Every time an air slide closes, its moving end plate must land softly on the fixed body: 0.055 J to absorb while the air still pulls with 119 N, in all about 400 N. Plate and body are 2 mm apart at rest, and metal meets after 1.1 mm more; the plate offers a 4 mm hole, 3 mm long, that widens to 5 mm for the remaining 5 mm of its thickness. The body's face is solid only within 3.6 mm of the hole's axis, because two bores open beside it, and 6,000 bumpers are needed a year, for use indoors with some oil about.

The head must fill the 2 mm gap and land on solid metal, so it is 2 mm thick and 7 mm across, just inside the 3.6 mm radius. At 400 N it bears 400 / 38.5 = 10 MPa and gives an estimated 0.7 mm, which leaves 0.4 mm before metal meets. That is still to be tested.

Polyurethane of 90 Shore A takes such squeezing again and again and resists oil. It also lets the piece hold itself: a 4 mm stem ends in a 4.8 mm barb that snaps through the hole and opens behind it with 0.15 mm of play. The tip tapers to 3.4 mm to start it, and at 5.2 mm long it stays inside the plate.

It is moulded, with two slides that form the neck and free the barb. The striking edge is rounded 0.6 mm.

The model, in CadQuery:

```python
"""End bumper. The head lies below z = 0, between end plate and body; the barb snaps through the plate's throat."""

import cadquery as cq

EDGE = 0.3
BODY_L = 66
TABLE_FRONT = 68
THROAT_D, THROAT_L = 4, 3  # the end bumper snaps through it
END_BUMPER_D, END_BUMPER_STEM_L = 7, 5.2
BARB_D, BARB_TIP_D, BARB_LAND, BARB_PLAY = 4.8, 3.4, 0.6, 0.15


def half_section(points):
    """Half the section of a round piece, from (diameter, z) corners."""
    return cq.Workplane("XZ").polyline([(d / 2, z) for d, z in points]).close()


face, barb = BODY_L - TABLE_FRONT, THROAT_L + BARB_PLAY
bumper = (
    half_section([(0, face), (END_BUMPER_D, face), (END_BUMPER_D, 0), (THROAT_D, 0), (THROAT_D, barb), (BARB_D, barb),
                  (BARB_D, barb + BARB_LAND), (BARB_TIP_D, END_BUMPER_STEM_L), (0, END_BUMPER_STEM_L)])
    .revolve(360, (0, 0), (0, 1))
    .faces("<Z").edges().fillet(2 * EDGE)
)

result = bumper
```
